An unducted thruster for a small boat needs a propeller that gives 23.5 N at standstill from 0.2 N m at 3,800 rpm. Ahead, it turns anticlockwise seen from its nut and pushes towards the motor; it also runs astern. Its rear face sits on a 10 mm nose with two dogs, 2.8 mm wide and 2.9 mm high, in line across the shaft. From that face, the 3.96 mm shaft has an M4 thread from 14.7 to 24.2 mm for a nut 5.8 mm high with a 9.6 mm flange. The swept diameter may be 70 mm at most. It works in fresh and salt water and may hit weed. 1,500 a year are wanted.

Four blades at 60 mm, with a pitch of 62 mm, should have a thrust coefficient of about 0.45: 0.45 × 1,000 × 63.3² × 0.06⁴ = 23.4 N. The required rotation makes the helix left-handed. The working faces are true helicoids towards the nut and the backs are arched, which favours running ahead. The blades are raked 10 degrees.

Blades thin from 1.6 mm at the root to 0.6 mm at the tip, with 0.5 mm edges. Each carries about 6.3 N at 21 mm radius, which puts under 40 MPa into the root, blended into the hub over 2 mm.

It is milled from 6061-T6 plate on both sides, then tumbled and anodised. The blades stay 2.6 mm apart at the hub, so that a cutter can pass.

The hub is 10 mm across and 16.5 mm long, with a 4 mm bore. Its slot, 3 mm wide and 3.2 mm deep, leaves 0.3 mm over the dogs, so the hub seats on its face.

The model, in CadQuery:

```python
"""Propeller."""

from math import radians, sqrt, tan
import cadquery as cq

M4 = 4
HUB_D = 10
HUB_L = 16.5
DOG_SLOT_W = 3
DOG_SLOT_H = 3.2
BLADES, PROP_D, PITCH, RAKE, BLADE_Z, BLADE_ANGLE = 4, 60, 62, 10, 8.4, 22.5
BLADE_SPAN, ROOT_T, TIP_T, EDGE_T, ROOT_FILLET = 38, 1.6, 0.6, 0.5, 2
ROOT_GAP, ROOT_GAP_END = 2.6, 6.5  # room for the cutter between two blades at the hub
BLADE_OUTLINE = [(7.8, 5.9), (17.5, 11.8), (27.1, 8.2), (29.1, -7.4), (19.6, -11.5), (9.3, -6.3)]  # the ends of tangent arcs, leading edge first


def blade_height(radius, angle, side):
    """Height of a blade's face (side 1, toward the nut) or back (side -1) over the hub's rear end."""
    helicoid = BLADE_Z + radius * tan(radians(RAKE)) - PITCH * angle / 360
    thickest = ROOT_T + (TIP_T - ROOT_T) * (radius - HUB_D / 2) / ((PROP_D - HUB_D) / 2)
    ogive = (thickest - EDGE_T) * (1 - (angle / BLADE_SPAN) ** 2) if side < 0 else 0
    return helicoid + side * (EDGE_T / 2 + ogive) * sqrt(1 + (PITCH / (radians(360) * radius)) ** 2)


def blade_plan():
    """A blade as seen along the shaft, on +x."""
    turn = cq.Location((0, 0, 0), (0, 0, 1), 180 / BLADES)
    passage = [(turn * cq.Location((along, -ROOT_GAP / 2, 0))).toTuple()[0] for along in (HUB_D / 2 - 1, ROOT_GAP_END)]
    leading, trailing = [(p[0], p[1]) for p in passage], [(p[0], -p[1]) for p in passage]
    plan = cq.Workplane("XY").moveTo(*trailing[1]).lineTo(*trailing[0]).lineTo(*leading[0]).lineTo(*leading[1])
    for end in (*BLADE_OUTLINE, trailing[1]):
        plan = plan.tangentArcPoint(end, relative=False)
    return plan.close()


def blade():
    root, blend, tip = HUB_D / 2 - 0.1, HUB_D / 2 + ROOT_FILLET, PROP_D / 2 + 1
    sections = []
    for angle in range(-40, 41, 10):
        flare = ROOT_FILLET * (1.3 - 0.9 * (angle / BLADE_SPAN) ** 2)
        curves = []
        for side in (1, -1):
            span = [cq.Vector(r, blade_height(r, angle, side)) for r in (blend, 13, 21, tip)]
            corner = span[0] + (span[0] - span[1]) * (0.85 * ROOT_FILLET / (span[1].x - blend))
            foot = cq.Vector(root, corner.y + side * flare)
            curves.append(([foot, corner, span[0]], span))
        (face_foot, face), (back_foot, back) = curves
        section = (
            cq.Workplane("XZ")
            .transformed(rotate=(0, angle, 0))
            .bezier(face_foot)
            .bezier(face)
            .lineTo(back[-1].x, back[-1].y)
            .bezier(back[::-1])
            .bezier(back_foot[::-1])
            .close()
        )
        # each root fillet and its blade surface become one smooth curve
        sections.append(cq.Face.makeFromWires(section.val()).clean().outerWire())
    piece = cq.Workplane(obj=cq.Solid.makeLoft(sections))
    return piece.intersect(blade_plan().extrude(2 * HUB_L, both=True))


def make_propeller():
    propeller = cq.Workplane("XY").circle(HUB_D / 2).extrude(HUB_L).rotate((0, 0, 0), (0, 0, 1), 180 / BLADES)
    piece = blade()
    for i in range(BLADES):
        propeller = propeller.union(piece.rotate((0, 0, 0), (0, 0, 1), i * 360 / BLADES))
    # 4 mm bore and drive-dog slot, as on model boat propellers
    propeller = propeller.cut(cq.Workplane("XY").circle(M4 / 2).extrude(2 * HUB_L, both=True))
    slot = cq.Workplane("XY").box(HUB_D + 1, DOG_SLOT_W, 2 * DOG_SLOT_H)
    return propeller.cut(slot.rotate((0, 0, 0), (0, 0, 1), -BLADE_ANGLE))


result = make_propeller()
```
